Rotors of a 100 g indoor drone must be kept off walls. One guard clips to each motor housing. In mm: radii from the rotor's axis, z from the ground, angles from the outboard line.
- Blades: tip radius 32.5, tips between z 44.5 and 46.2; no part of a blade is below z 41.4.
- Housing: radius 8.2 at z 26, 8.03 at its rim at z 35.5, narrower below. The guard goes on from below, without tools.
- Two lugs at ±72°, 5.2 wide, z 26 to 30.3, radius 9.6. Two upright ribs at ±123°, 1.2 thick, from z 23.2 up past the rim, out to radius 9.8.
- Over the rim are four pockets, 3.0 wide and 1.4 high, at ±40° and ±105°, reaching in to radius 6.7.
- An arm leaves the housing at 180°.
- Flat walls may touch at any angle up to 52.5° to either side, at up to 1 m/s.
- Nothing beyond radius 50. 400,000 a year.

Clipping on and surviving bumps both call for a tough, springy plastic, so the guard is PP, injection moulded in one piece.

The rail is an arc of 124°, which passes the last wall contact by 9.5° on each side. It spans z 43.9 to 47, level with the blade tips, and stands 14.6 mm outside them. Two struts at ±39° run out below the blades and then climb to it. They are 2.9 mm wide with a grooved underside, and a curved brace ties them.

The collar is open toward the arm and split into four fingers. Its bore closes in faster than the housing, so the fingers press by 0.15 mm at the rim. Each has a barb that hooks 0.9 mm over the rim. Notches seat on the lugs. The collar's ends stop at ±118°, about 0.15 mm clear of the housing's two ribs. At ±120° they would bite up to 0.1 mm into them near the collar's foot.

The rail stands so far out because it needs the travel: at 1 m/s, 100 g brings 50 mJ. With rail and knees 11.5 mm further in, I estimate 0.9 N per mm at the rail. It would touch a blade at 2.8 N, a drift of about 0.3 m/s, and a stop from 1 m/s would take 10.5 mm, where only 3.1 mm is free. The struts also lift the rail as they bend, there by about 0.7 mm for each mm inward, so it would ride over the blade tips. After 5.4 mm the wall itself would be at the blades, which happens from about 0.5 m/s.

The longer struts give about 0.6 N per mm, so a stop from 1 m/s takes 13 mm of the 14.6 mm free. The rail lifts here too, but the wall that pushes it stops 3.9 mm short of the blade tips. The rail's outer radius is 49.4, within the 50 allowed.

The model, in FreeCAD:

```python
"""Guard."""

import math
import FreeCAD as App
import Part
from FreeCAD import Vector

DRAFT = 1.0
FINE = 0.6
SHUT = 3.5
PLAY = 0.1
POD_WIDEST = 26.0
POD_SEAM = 35.5
LUG_AT = 72
LUG_W = 5.2
COLLAR_OUT, COLLAR_Z, COLLAR_TOP, COLLAR_END, COLLAR_GAP = 9.6, 23.2, 36.6, 118, 25  # the fingers taper for the tool's shut-offs; the ends clear the pod's ribs
COLLAR_IN, COLLAR_LEAN = 8.23, 1.6  # the bore closes in faster than the pod, so that the fingers press on it by 0.15
BARBS, BARB_W, BARB_R, BARB_Z = (40, -40, 105, -105), 2.6, 7.1, POD_SEAM + 0.05  # one on each finger; with the pod's lugs between them they keep the guard from tipping
STRUT_AT, STRUT_W, STRUT_H, STRUT_Z, STRUT_BEND = 39, 2.9, 3.1, 23.4, 9.0
STRUT_KNEE, STRUT_SLOPE = 36.1, 56
GROOVE_W, GROOVE_DEPTH, GROOVE_FROM, GROOVE_TO = 1.2, 0.8, 12.0, 41.0
BRACE_IN, BRACE_OUT, BRACE_ROOT = 15.8, 18.2, 10.4
RAIL_IN, RAIL_OUT, RAIL_Z, RAIL_TOP, RAIL_ARC = 47.1, 49.4, 43.9, 47.0, 124  # far enough outside the blades to stop the drone from 1 m/s


def lean(height, angle=DRAFT):
    return abs(height) * math.tan(math.radians(angle))


def polar(r, angle):
    return r * math.cos(math.radians(angle)), r * math.sin(math.radians(angle))


def rect(x0, x1, y0, y1):
    return [(x0, y0), (x1, y0), (x1, y1), (x0, y1)]


def both_sides(half):
    """A whole outline from its +x half."""
    return [*half, *((-x, y) for x, y in reversed(half))]


def inset(outline, by):
    """An anticlockwise outline with its edges moved inward."""
    lines = []
    for p, q in zip(outline, outline[1:] + outline[:1]):
        n = Vector(p[1] - q[1], q[0] - p[0], 0).normalize()
        lines.append((n.x, n.y, n.x * p[0] + n.y * p[1] + by))
    return [((c * e - b * f) / (a * e - b * d), (a * f - c * d) / (a * e - b * d))
            for (a, b, c), (d, e, f) in zip(lines[-1:] + lines[:-1], lines)]


def polygon_face(points):
    return Part.Face(Part.makePolygon([*points, points[0]]))


def block(outline, z0, z1, angle=DRAFT):
    """The outline at z0, drawn to z1 with that draft; a negative draft widens it."""
    start = [Vector(x, y, z0) for x, y in outline]
    end = [Vector(x, y, z1) for x, y in inset(outline, lean(z1 - z0, angle))]
    faces = [polygon_face(start[::-1]), polygon_face(end)]
    for i in range(len(start)):
        faces.append(polygon_face([start[i - 1], start[i], end[i], end[i - 1]]))
    return Part.makeSolid(Part.makeShell(faces))


def turned(profile, arc=360):
    """A profile (r, z) revolved about z, evenly to both sides of +x."""
    face = polygon_face([Vector(r, 0, z) for r, z in profile])
    face.rotate(Vector(0, 0, 0), Vector(0, 0, 1), -arc / 2)
    return face.revolve(Vector(0, 0, 0), Vector(0, 0, 1), arc)


def peg(d, z0, z1, angle=DRAFT):
    """A round boss or core pin of diameter d at z0."""
    return turned([(0, z0), (d / 2, z0), (d / 2 - lean(z1 - z0, angle), z1), (0, z1)])


def turns(shape, *angles):
    return [shape.rotated(Vector(0, 0, 0), Vector(0, 0, 1), a) for a in angles]


def strut_line():
    """Start, knee and end of the strut's middle line."""
    z, (dx, dz) = STRUT_Z + STRUT_H / 2, polar(1, STRUT_SLOPE)
    return [Vector(COLLAR_IN + 0.5, 0, z), Vector(STRUT_KNEE, 0, z),
            Vector(STRUT_KNEE + (RAIL_TOP - z) * dx / dz, 0, RAIL_TOP)]


def along_strut(section):
    start, knee, end = strut_line()
    dx, dz = polar(1, STRUT_SLOPE)
    reach = STRUT_BEND * math.tan(math.radians(STRUT_SLOPE / 2))
    bend_start = knee - Vector(reach, 0, 0)
    bend_end = knee + Vector(reach * dx, 0, reach * dz)
    x, z = polar(STRUT_BEND, STRUT_SLOPE / 2 - 90)
    bend_middle = bend_start + Vector(x, 0, STRUT_BEND + z)
    path = Part.Wire([
        Part.LineSegment(start, bend_start).toShape(),
        Part.Arc(bend_start, bend_middle, bend_end).toShape(),
        Part.LineSegment(bend_end, end).toShape(),
    ])
    points = [start + Vector(0, y, z) for y, z in both_sides(section)]
    return path.makePipeShell([Part.makePolygon([*points, points[0]])], True, False)


def collar_gaps(inner=COLLAR_IN - 1.4):
    """The collar's open side and the notches between its four fingers, two of which take the pod's lugs."""
    notch = block(rect(inner, 11, -LUG_W / 2 - PLAY, LUG_W / 2 + PLAY), POD_WIDEST - 0.05, COLLAR_TOP + 1, -SHUT)
    middle = block([polar(inner, -COLLAR_GAP), polar(13, -COLLAR_GAP), polar(13, COLLAR_GAP), polar(inner, COLLAR_GAP)], STRUT_Z + STRUT_H, COLLAR_TOP + 1, -SHUT)
    mouth = block([polar(4, COLLAR_END), polar(13, COLLAR_END), (-13, 0), polar(13, -COLLAR_END), polar(4, -COLLAR_END)], COLLAR_Z - 0.5, COLLAR_TOP + 1, -SHUT)
    return [mouth, middle, *turns(notch, LUG_AT, -LUG_AT)]


w, h, height = STRUT_W / 2, STRUT_H / 2, COLLAR_TOP - COLLAR_Z

groove = along_strut([(GROOVE_W / 2 + 0.05, -h - 0.5), (GROOVE_W / 2 - 0.1, GROOVE_DEPTH - h)])
groove = groove.common(Part.makeBox(50 - GROOVE_FROM, 10, GROOVE_TO, Vector(GROOVE_FROM, -5, 0)))

strut = along_strut([(w - 0.15, -h), (w, h - 0.7), (w, h - 0.25), (w - 0.25, h)])
strut = strut.common(peg(2 * RAIL_OUT - 0.1, RAIL_Z + 0.8, 0, FINE))

barb = turned([(BARB_R, BARB_Z), (COLLAR_IN, BARB_Z), (COLLAR_IN, COLLAR_TOP), (BARB_R + 0.55, COLLAR_TOP), (BARB_R, BARB_Z + 0.35)], 40)
barb = barb.common(Part.makeBox(12, BARB_W, COLLAR_TOP - POD_SEAM, Vector(0, -BARB_W / 2, POD_SEAM)))

guard = turned([(COLLAR_IN, COLLAR_Z), (COLLAR_OUT, COLLAR_Z), (COLLAR_OUT, POD_WIDEST), (COLLAR_OUT - lean(COLLAR_TOP - POD_WIDEST), COLLAR_TOP - 0.4),
                (COLLAR_OUT - 0.6, COLLAR_TOP), (COLLAR_IN - lean(height, COLLAR_LEAN), COLLAR_TOP)])
guard = guard.fuse(turns(barb, *BARBS)).cut(collar_gaps()).removeSplitter()

brace = turned(rect(COLLAR_IN + 0.5, BRACE_OUT, STRUT_Z, STRUT_Z + STRUT_H), 2 * STRUT_AT)
sector = [(0, 0), polar(30, -STRUT_AT), polar(30, STRUT_AT)]
window = turned(rect(BRACE_ROOT, BRACE_IN, STRUT_Z, STRUT_Z + STRUT_H), 2 * STRUT_AT)
window = window.common(block(inset(sector, w + PLAY), STRUT_Z, STRUT_Z + STRUT_H, 0))
corners = [e for e in window.Edges if e.BoundBox.ZLength > STRUT_H / 2 and abs(e.CenterOfMass.y) > 1]
brace = brace.cut(window.makeFillet(1.2, corners))

rail = turned([(RAIL_IN, RAIL_Z), (RAIL_OUT, RAIL_Z), (RAIL_OUT, RAIL_Z + 1.3), (RAIL_OUT - 0.9, RAIL_TOP), (RAIL_IN + 0.3, RAIL_TOP),
               (RAIL_IN, RAIL_TOP - 0.6)], RAIL_ARC)

guard = guard.fuse([brace, rail, *turns(strut, STRUT_AT, -STRUT_AT)]).removeSplitter()
guard = guard.cut(turns(groove, STRUT_AT, -STRUT_AT)).removeSplitter()

result = guard
Part.show(result)
```
